Part to design: the end closure of a rack bore in a tool changer, which is also the dead stop for the arm's half turn. The datum is the seat face on the housing.

- Housing: 45 mm bore, round seat 80 across, four M6 threads on a 46 mm square.
- The rack's flat end, 45 mm across, must stop 12.9 mm inside the datum. The oil cylinder then holds it there with 6,870 N.
- The rack turns a pinion of 36 mm pitch radius. The fitter must be able to correct the angle of the half turn at assembly.
- The cylinder has 0.9 mm of stroke left when the rack stops.
- Grease must stay in the bore; coolant mist and fine chips must stay out.
- Quantity: 200 a year.

Stop and closure can be one piece: a flange with a spigot that reaches into the bore and meets the rack 12.9 mm inside the datum. I turn it from C45 and grind the spigot's end, because 0.1 mm there changes the arm's angle by 0.1 / 36 rad = 0.16°. The fitter grinds the same face to correct the half turn, but grinding can only lengthen it. Made at 12.9 mm, the spigot cannot correct a half turn that comes out too long. So I make it 0.5 mm longer, 13.4 mm, which gives 0.5 / 36 rad = 0.8° in hand, and it is ground to suit at assembly. It must stay longer than 12.0 mm, or the piston would reach its cover first.

The screws carry the stop force: 6,870 / 4 = 1,718 N each, or 1,718 / 20.1 = 85 MPa in an M6. The spigot is weakest at its O-ring groove, 41 mm across, with only 6,870 / 1,320 = 5.2 MPa.

The flange is 80 mm across, like its seat, and 20 thick, so M6 x 30 screws hold in 10 mm of housing thread. The spigot is 44.9 mm, an easy fit in the 45 bore, and the O-ring closes the gap. The cap is blackened.

CAD program (CadQuery, mm):

```python
"""Rack cap."""

from math import pi, radians
import cadquery as cq

EXCHANGE = 180
MODULE = 2
TEETH = 36
PITCH_R, PITCH = MODULE * TEETH / 2, pi * MODULE
RACK_D = 45
RACK_LEAD = 3.5 * PITCH
HALF_TURN = radians(EXCHANGE) * PITCH_R
GLAND = 2
SEAL_W = 3.15
CAP_Y = 148
CAP_D = 80
CAP_T = 20
CAP_SQUARE = 46
CAP_GROOVE = (RACK_D - 2 * GLAND, -8, SEAL_W)
CAP_STOP = CAP_Y - RACK_LEAD - HALF_TURN  # the cap's spigot stops the rack, and is ground to set the half turn
CAP_STOCK = 0.5  # left on the spigot's end for grinding, so that a half turn that is too long can be corrected

spigot = (
    cq.Workplane("XY")
    .circle((RACK_D - 0.1) / 2)
    .extrude(-CAP_STOP - CAP_STOCK)
    .faces("<Z")
    .chamfer(1)
)

groove_d, groove_z, groove_w = CAP_GROOVE
groove = (
    cq.Workplane("XY", origin=(0, 0, groove_z))
    .circle(RACK_D / 2)
    .circle(groove_d / 2)
    .extrude(groove_w)
)

result = (
    cq.Workplane("XY")
    .circle(CAP_D / 2)
    .extrude(CAP_T)
    .faces("<Z")
    .chamfer(0.5)
    .faces(">Z")
    .chamfer(1)
    .union(spigot)
    .cut(groove)
    .faces(">Z")
    .workplane(origin=(0, 0, 0))
    .rarray(CAP_SQUARE, CAP_SQUARE, 2, 2)
    .hole(2 * 3.3)
)
```
